- Presses two contact leaves onto a heater pin, in the plug of an electric griddle. The leaves lose much of their own force when hot.
- Datum: pin axis x, with x = 0 lying 0.1 mm behind the end of the leaves' shoulders; the pin comes from -x.
- Leaves: 6.5 mm wide and 0.8 mm thick, one on each side of a 4 mm pin. They touch it from x = -12 to -15. Between there and their shoulders they bulge to 3.2 mm from the axis, and the spring is pushed on over them from behind.
- Behind x = 0 the leaves continue as two tails, back to back, together 2.8 x 1.6 mm. A lead is welded to them, so they must stay reachable from behind.
- Needed: 13 N on each leaf, kept at about 200 °C.
- Pocket: 7 mm wide, 12.2 mm across the leaves, from x = -18 to 0.9.
- Two per griddle: 120,000 a year.

Force at 200 °C rules out the usual copper alloys, so this is 301 stainless spring steel, 0.6 mm thick, cut and bent in a progressive die. It carries no current.

It is a U, 6.5 mm wide like the leaves. The web lies behind their shoulders, and the legs run forward, then turn inward to press at x = -13.5, the middle of the contact. Legs that long spread the bending, and the 11.8 mm web just fits the pocket. The bends have an inner radius of 2.4 mm, four thicknesses, so that hard strip doesn't crack.

A slot of 3.1 x 1.9 mm in the web lets both tails through to the weld. It also makes the weakest section, 3.4 mm of steel: at a leg's cold force, 15 N x 13.8 mm / 0.204 mm³ = 1,010 MPa. That is high, but within what spring-hard 301 returns from.

Legs and web together give 193,000 MPa x 0.117 mm⁴ / 1,860 mm³ = 12 N/mm at each leg's end. If the legs' middle ended 2.4 mm from the axis, the pin would spread each by only 0.66 mm: 8 N, not 13. So the legs are bent further in, and their middle ends at 1.8 mm (`BACKING_BITE = 0.9`). The pin then spreads each by 1.24 mm, for 15 N cold and 14 N at 200 °C, where the steel is some 7% less stiff. Spread so, the legs bow out to 6.0 mm from the axis, just clear of the pocket's wall at 6.1. The stress reaches about 1,330 MPa for a moment as the legs pass the leaves' bulge, so the strip must have a tensile strength of at least 1,700 MPa, and the bent spring must be tempered at about 400 °C, which raises its elastic limit and curbs relaxation.

The 1 N to spare at 200 °C is for what the steel still relaxes in use. Whether it is enough is open: springs held spread on a pin at 200 °C for 1,000 hours must still give 13 N there.

The model, in CadQuery:

```python
"""Backing spring, drawn free. On the pin it presses each leaf with 15 N cold and 14 N at 200 °C. The tails pass through its web."""

import cadquery as cq

PIN_D = 4
CLIP_T = 0.8
CLIP_H = 6.5
CLIP_REACH = 12
CLIP_LAND = 3
CLIP_PRELOAD = 0.4
TAIL_W = 2.8
BACKING_T = 0.6
BACKING_R = 2.4
BACKING_W = 11.8
BACKING_SLOT = (TAIL_W + 0.3, 2 * CLIP_T + 0.3)
BACKING_BITE = 0.9  # ends the free legs 1.8 mm from the axis, for the pin to spread


def bent(points, t, r, h):
    """A strip of height h whose middle runs through the points, with left-hand bends of inner radius r."""
    points = [cq.Vector(x, y) for x, y in points]
    normals = [cq.Vector(0, 0, 1).cross((q - p).normalized()) for p, q in zip(points, points[1:])]
    corners = list(zip(points, normals[:1] + normals, normals + normals[-1:]))
    inner = [p + (m + n) * (t / 2 / (1 + m.dot(n))) for p, m, n in corners]
    outer = [p - (m + n) * (t / 2 / (1 + m.dot(n))) for p, m, n in corners]

    strip = cq.Workplane("XY").polyline(inner + outer[::-1]).close().extrude(h / 2, both=True)
    for side, radius in ((inner, r), (outer, r + t)):
        for corner in side[1:-1]:
            strip = strip.edges("|Z").edges(cq.selectors.NearestToPointSelector(corner.toTuple())).fillet(radius)
    return strip


def both_leaves(*leaf):
    return [(x, -y) for x, y in reversed(leaf)] + list(leaf)


WAIST = (PIN_D + CLIP_T) / 2 - CLIP_PRELOAD
BACKING_PATH = both_leaves(
    (BACKING_T / 2, (BACKING_W - BACKING_T) / 2),
    (-9, BACKING_W / 2 - 0.9),
    (-CLIP_REACH - CLIP_LAND / 2, WAIST + (CLIP_T + BACKING_T) / 2 - BACKING_BITE),
)

slot = (
    cq.Workplane("XY")
    .box(4 * BACKING_T, BACKING_SLOT[1], BACKING_SLOT[0])
    .edges("|X")
    .fillet(BACKING_T / 2)
)

spring = bent(BACKING_PATH, BACKING_T, BACKING_R, CLIP_H).cut(slot)

result = spring
```
